Seven linear actuators move the larger joints of a robotic hand. In each, a gear motor turns this screw and a pair of nuts draws a rod in.

Datum: the actuator's rear pin; x along the rod.

- Driven by a flat tang 1.06 mm thick, from x = 35.4 to 36.95.
- Push bearing 3 x 8 x 3.5 mm, with its front face at x = 38.
- Pull bearing 4 x 10 x 4 mm, from x = 38.6 to 42.6.
- The nuts are threaded M3 x 0.5. With the rod out they lie at x = 54.5 to 59.5, and they travel up to 11.8 mm toward the motor.
- The load must hold with the motor off.
- Worst load: 297 N with 70 mN m.
- The rod's bore ahead of the nuts is 4.2 mm.
- 2,100 a year.

A single-start M3 x 0.5 thread climbs at 3.4 degrees. Even greased, at a friction of 0.1, its friction angle is 6.6 degrees, so the load cannot turn it back. The thread runs from x = 42.7 to 60 and so covers the nuts over their whole travel.

A collar 7 mm across and 0.6 mm thick fills the gap between the two bearings and passes on both push and pull. At its root 297 N shears 7.5 mm², which is 40 MPa. Bending is harder on it, and makes it the weakest place: spread evenly over the collar's face, the load acts 0.82 mm out from the root, and 244 N mm on a section modulus of 0.75 mm³ gives about 325 MPa.

Next comes the 2.3 mm relief behind the thread. There 297 N gives 72 MPa and 70 mN m adds 29 MPa of shear, about 88 MPa combined. Stainless 303 cuts cleanly and bears both, but only as cold-drawn bar: annealed, it yields at about 240 MPa and the collar would dish. The bar must be ordered with a yield strength of at least 500 MPa.

Journals and thread are turned in one chucking, in three lengths close to the full bar, so the slender screw does not bend away from the tool. A slot 1.1 mm wide takes the motor's tang.

The part in FreeCAD (millimetres):

```python
"""Lead screw."""

import FreeCAD as App
import Part
from FreeCAD import Vector

LEAD_IN = 0.3
BOND_GAP = 0.02
PUSH_BEARING, THRUST_BEARING, COLLAR_X = (3, 8, 3.5), (4, 10, 4), (38, 38.6)  # thrust ball bearings: an F3-8M behind the collar takes the push, an F4-10M before it the pull
LEAD_D = 3
LEAD_X = (42.7, 60)
DOG_W, DOG_X = 1.1, (35.5, 37)  # slot that the gearhead's tang drives


def turned(*points):
    """Revolves a profile of (x, diameter) about x."""
    spots = [Vector(x, d / 2, 0) for x, d in points]
    face = Part.Face(Part.makePolygon(spots + spots[:1]))
    return face.revolve(Vector(0, 0, 0), Vector(1, 0, 0), 360)


def lead_screw_blank():
    (x0, x1), start, (back, front), journal, seat = LEAD_X, DOG_X[0], COLLAR_X, PUSH_BEARING[0] - BOND_GAP, THRUST_BEARING[0] - BOND_GAP
    return turned((start, 0), (start, journal - LEAD_IN), (start + LEAD_IN, journal), (back, journal), (back, 7), (front, 7), (front, seat), (x0 - 1.5, seat),
                  (x0 - 1.5, 2.3), (x0, 2.3), (x0, LEAD_D), (x1 - 0.4, LEAD_D), (x1, LEAD_D - 0.8), (x1, 0))


slot = Part.makeBox(DOG_X[1] - DOG_X[0], DOG_W, 10, Vector(DOG_X[0], -DOG_W / 2, -5))

result = lead_screw_blank().cut(slot).removeSplitter()
Part.show(result)
```
